Removable back of a mains-powered laboratory instrument; it also carries the electrics. 300 a year. x runs from the centre line, to the right as seen from the front; z is height above the bench.

- Seat: a rebate 339 mm wide and 2 mm deep, from z = 60 to 411.5, round an opening 304 mm wide. M4 inserts at x = ±161, z = 75, 235 and 400, in a casting that scatters by some tenths.
- Power supply, 0.9 kg: four M4 screws, 150 x 50 mm, centred on x = -40, z = 128.
- Circuit board: six M3 supports at x = -125, -30, 65 and z = 220, 320.
- Snap-in mains inlet: opening 27.5 x 47.5 mm at x = 115, z = 110. M4 earth stud at x = 115, z = 170.
- An air duct ends 2 mm inside the panel: mouth 57 x 33 mm, centred on x = 111, z = 364.5, up to 6 l/s.
- The bay behind needs cooling openings, but only between x = -150 and 50. Elsewhere stray ultraviolet could get out.

Everything here lies in one plane, so a flat laser-cut sheet does the whole job without bends or tooling. I take 1.5 mm galvanised steel, 336 x 349 mm. It lies 0.5 mm below the rim of its rebate.

The six fixing holes are 5.5 mm for M4, which takes up the casting's scatter. Board supports and earth stud are pressed into the sheet, so they don't turn as screws and nuts are tightened on them.

Seven upright slots, 33 x 5.5 mm, stand over the duct's mouth. They give about 1,225 mm² of opening, so 6 l/s leaves at about 5 m/s. For cooling, sixteen upright slots sit high and six level ones lower down, all 40 x 4 mm and all within the permitted band.

The model leaves all edges square. After cutting, rim and vents are chamfered by 0.3 mm on the outer face, where the burr stands and hands reach. Then the panel is powder coated, with the earth seat masked so that the toothed washer under the lug meets bare zinc.

The model, in CadQuery:

```python
"""Rear panel."""

import cadquery as cq

REAR = 381
SKIRT_TOP = 60
PANEL_T = 1.5
PANEL_X = 168
PANEL_TOP = 410
PANEL_Y = REAR - 2
FLOAT_HOLE = 5.5
ROOF = 325
FILTER_AT = (50, 99)
PLENUM_H = 22
FAN_X = 45
FAN_H = 33
OUTLET_X = (-12, 44)
BOARD_HOLES = [(x, y) for x in (-95, 0, 95) for y in (-50, 50)]
SUPPLY_AT, INLET_AT, EARTH_AT = (-40, 128), (115, 110), (115, 170)
BOARD = (-30, 270)
EXHAUST = (FILTER_AT[0] + FAN_X + sum(OUTLET_X) / 2, ROOF + 1 + PLENUM_H + FAN_H / 2)
CLEARANCE = {4: 4.5}
STANDOFF_D = 4.2
STANDOFFS = [(BOARD[0] + x, BOARD[1] + y) for x, y in BOARD_HOLES]
PANEL_SCREWS = [(x, z) for x in (7 - PANEL_X, PANEL_X - 7) for z in (75, 235, 400)]
SUPPLY_SCREWS = [(SUPPLY_AT[0] + x, SUPPLY_AT[1] + z) for x in (-75, 75) for z in (-25, 25)]


def face_at(x, z):
    """A workplane on the panel's inner face, centred at x, z."""
    return cq.Workplane("XZ", origin=(x, PANEL_Y, z))


vents = face_at(-48, 365).rarray(12, 1, 16, 1).slot2D(40, 4, 90).extrude(-PANEL_T)
# over the duct's mouth
exhaust_vents = face_at(*EXHAUST).rarray(8, 1, 7, 1).slot2D(FAN_H, 5.5, 90).extrude(-PANEL_T)
# like the upper row, these cooling vents stay between x = -150 and 50
lower_vents = face_at(-65, 200).rarray(50, 10, 3, 2).slot2D(40, 4).extrude(-PANEL_T)

result = (
    face_at(0, 0)
    .pushPoints([(0, (SKIRT_TOP + 1 + PANEL_TOP) / 2)])
    .rect(2 * PANEL_X, PANEL_TOP - SKIRT_TOP - 1)
    .extrude(-PANEL_T)
    .edges("|Y")
    .fillet(4)
    .pushPoints([INLET_AT])
    .rect(27.5, 47.5)
    .cutThruAll()
    .cut(vents)
    .cut(exhaust_vents)
    .cut(lower_vents)
    .pushPoints(STANDOFFS)
    .circle(STANDOFF_D / 2)
    .cutThruAll()
    .pushPoints([EARTH_AT])
    .circle(4 / 2)
    .cutThruAll()
    .pushPoints(PANEL_SCREWS)
    .circle(FLOAT_HOLE / 2)
    .cutThruAll()
    .pushPoints(SUPPLY_SCREWS)
    .circle(CLEARANCE[4] / 2)
    .cutThruAll()
)
```
